This body holds the stator of an enclosed servo motor, leads its heat out and joins two end shields. Measure from its front end and the shaft axis.

- Stack: Ø100.1, from 30 to 130; winding heads reach 24 further each way, out to Ø96.
- Shields: 164 apart, with sealed Ø100 spigots 6 long. Four M5 bolts, 51 sideways and 33 up or down, pull them together.
- Four M8 mounting screws on Ø130 at 45°, with Ø13 heads from 0 to 8, tightened from behind.
- Top, 57.5 above the axis: a 40 square elbow centred at 139, with M3 screws 32 apart; a Ø15 grommet at 147; an M4 earth screw at 134.5, 10.5 off centre.
- One side: an M5 screw at 80 that locks the stack, under a 78 x 39 plate centred at 52.5, with 2 mm rivets 73 apart.

It carries 15 Nm, in coolant spray. 4,000 a year.

Nearly everything here runs straight from end to end, so I extrude it in 6063-T6 and saw it off. A casting would need draft through 164 mm. The profile brings the four Ø6 bolt channels with it, and four Ø8 channels that lighten the upper and lower lugs.

Each corner is cut back to 38 from the middle, with an R8 hollow centred on the mounting screw. That leaves 1.5 mm round a Ø13 head and a clear way for the key.

The bore is extruded at Ø98 and opened to Ø100 from both ends. What stays is a shoulder 3 mm wide and 1 mm high, which stops the stack at 30. Heated by 130 K, the bore grows by about 0.3 mm, so the stack drops in freely.

The elbow's M3 holes end about 1.6 mm short of the bore, so they cannot leak. The lead, earth and locking-screw holes do go through; the elbow's seal covers the first two, and sealant in the thread closes the third.

The part in CadQuery (millimetres):

```python
"""Housing.

Z runs from its front end to the rear, with +Y up and the plate on the -X side.
The stations named _X count from the motor's mounting face, FLANGE_T in front of that end.
"""

from math import cos, radians, sin, tan
import cadquery as cq

FRAME = 115
FLANGE_T = 10
HOUSING_L = 164
LEAD_IN, LEAD_IN_L = 0.3, 0.8  # 20 degree lead-in of bores and spigots
SEAL_LEAD_IN = (0.5, 1.4)  # of the bores that an O-ring enters
PITCH = {2.5: 0.45, 3: 0.5, 4: 0.7, 5: 0.8, 6: 1}  # ISO 261 coarse threads
DRILL_POINT = 140
TIE_Y = 51
TIE_Z = 33
TIE_HOLES = [(a * TIE_Y, b * TIE_Z) for a in (1, -1) for b in (1, -1)]
NOTCH, NOTCH_R, LUG_R = 38, 8, 1.5
FLUTES = [(20, 23.3, 4), (25.6, 29, 4), (31.4, 34, 1.5)]  # from, to and depth of the grooves beside each panel
BORE_D, RAW_BORE_D = 100, 98
TIE_CHANNEL_D, STACK_SHOULDER = 6, 3
CHANNEL_D, CHANNELS = 8, [(a * 31, b * 47.5) for a in (1, -1) for b in (1, -1)]  # extruded, to lighten the upper and lower lugs
LEAD_HOLE_X, LEAD_HOLE_D, EARTH_X, EARTH_Y = 157, 15, 144.5, 10.5  # all under the elbow
STATOR_SCREW_X = 90
PLATE_X = 62.5
RIVET_SPAN = 73
RIVET_D = 2
ELBOW_X = 149
ELBOW_SCREWS = 32
STACK_X = 40
KEY_ANGLE = 90
STATOR_KEY = (5, 2)
STATOR_TURN = 90


def outline(corners):
    """A closed wire through (x, y) or (x, y, corner radius)."""
    face = cq.Face.makeFromWires(cq.Wire.makePolygon([cq.Vector(*c[:2]) for c in corners], close=True))
    for radius in sorted({c[2] for c in corners if len(c) > 2}):
        spots = [cq.Vector(*c[:2]) for c in corners if c[2:] == (radius,)]
        face = face.fillet2D(radius, [v for v in face.Vertices() if any((v.Center() - s).Length < 1e-6 for s in spots)])
    return face.outerWire()


def revolved(corners):
    """A half section, revolved about Z."""
    return cq.Workplane("XZ").polyline(corners).close().revolve(360, (0, 0, 0), (0, 1, 0))


def socket(d, mouth, floor, lead_in=(LEAD_IN, LEAD_IN_L)):
    """The turned path into a bore, from its mouth to its floor."""
    way = 1 if floor > mouth else -1
    return [(d / 2 + lead_in[0], mouth), (d / 2, mouth + way * lead_in[1]), (d / 2, floor)]


def turned(corners, angle):
    """The corners of an outline, turned about the origin."""
    c, s = cos(radians(angle)), sin(radians(angle))
    return [(x * c - y * s, x * s + y * c, *rest) for x, y, *rest in corners]


def square(span):
    return [(a * span / 2, b * span / 2) for a in (1, -1) for b in (1, -1)]


def radial(angle, r, z):
    """A place on a round piece whose Z points outward."""
    return (
        cq.Location((0, 0, 0), (0, 0, 1), angle)
        * cq.Location((r, 0, z))
        * cq.Location((0, 0, 0), (0, 1, 0), 90)
    )


def drill_depth(d, thread):
    """Full-diameter depth of the core hole under a blind thread."""
    return thread + 2 * PITCH[d]


def blind_hole(d, depth, point=DRILL_POINT):
    """A drilled hole with its point, from z = 0 downward."""
    return revolved([(0, 0), (d / 2, 0), (d / 2, -depth), (0, -depth - d / 2 / tan(radians(point / 2)))])


def tapped_hole(d, thread):
    """A blind tapped hole, from z = 0 downward."""
    core = blind_hole(d - PITCH[d], drill_depth(d, thread))
    return core.union(cq.Workplane("XY").circle(d / 2).extrude(-thread))


M3_DEEP = 7


def frame_corners(flutes):
    """The cross-shaped outline of the housing and of the rear shield's flange."""
    half = FRAME / 2
    side = [corner for a, b, depth in flutes for corner in ((half, a, 0.6), (half - depth, a, 0.8), (half - depth, b, 0.8), (half, b, 0.6))]
    eighth = [*side, (half, NOTCH, LUG_R)]
    quarter = [*eighth, (NOTCH, NOTCH, NOTCH_R), *[(y, x, r) for x, y, r in reversed(eighth)]]
    return [corner for k in range(4) for corner in turned(quarter, 90 * k)]


STACK_Z = STACK_X - FLANGE_T
STATOR_SEAT = [*socket(BORE_D, HOUSING_L, STACK_Z, SEAL_LEAD_IN), (RAW_BORE_D / 2 - 1, STACK_Z)]
SHIELD_SEAT = [*socket(BORE_D, 0, STACK_Z - STACK_SHOULDER, SEAL_LEAD_IN), (RAW_BORE_D / 2 - 1, STACK_Z - STACK_SHOULDER)]  # on past the winding's head
RIVET_DEPTH = 5

housing = (
    cq.Workplane("XY")
    .newObject([outline(frame_corners(FLUTES))])
    .toPending()
    .pushPoints([(0, 0)])
    .circle(RAW_BORE_D / 2)
    .pushPoints(TIE_HOLES)
    .circle(TIE_CHANNEL_D / 2)
    .pushPoints(CHANNELS)
    .circle(CHANNEL_D / 2)
    .extrude(HOUSING_L)
    .cut(revolved([*STATOR_SEAT, (RAW_BORE_D / 2 - 1, HOUSING_L)]))
    .cut(revolved([*SHIELD_SEAT, (RAW_BORE_D / 2 - 1, 0)]))
)

elbow = radial(90, FRAME / 2, ELBOW_X - FLANGE_T)
holes = [
    (blind_hole(LEAD_HOLE_D, 12), radial(90, FRAME / 2, LEAD_HOLE_X - FLANGE_T)),
    (blind_hole(STATOR_KEY[0], 12), radial(KEY_ANGLE + STATOR_TURN, FRAME / 2, STATOR_SCREW_X - FLANGE_T)),
    (blind_hole(4, 12), cq.Location((EARTH_Y, 0, 0)) * radial(90, FRAME / 2, EARTH_X - FLANGE_T)),
    *[(tapped_hole(3, M3_DEEP), elbow * cq.Location((x, y, 0))) for x, y in square(ELBOW_SCREWS)],
    *[
        (blind_hole(RIVET_D, RIVET_DEPTH), radial(180, FRAME / 2, PLATE_X - FLANGE_T + side * RIVET_SPAN / 2))
        for side in (1, -1)
    ],
]
for hole, place in holes:
    housing = housing.cut(cq.Workplane(obj=hole.val().moved(place)))

result = housing
```
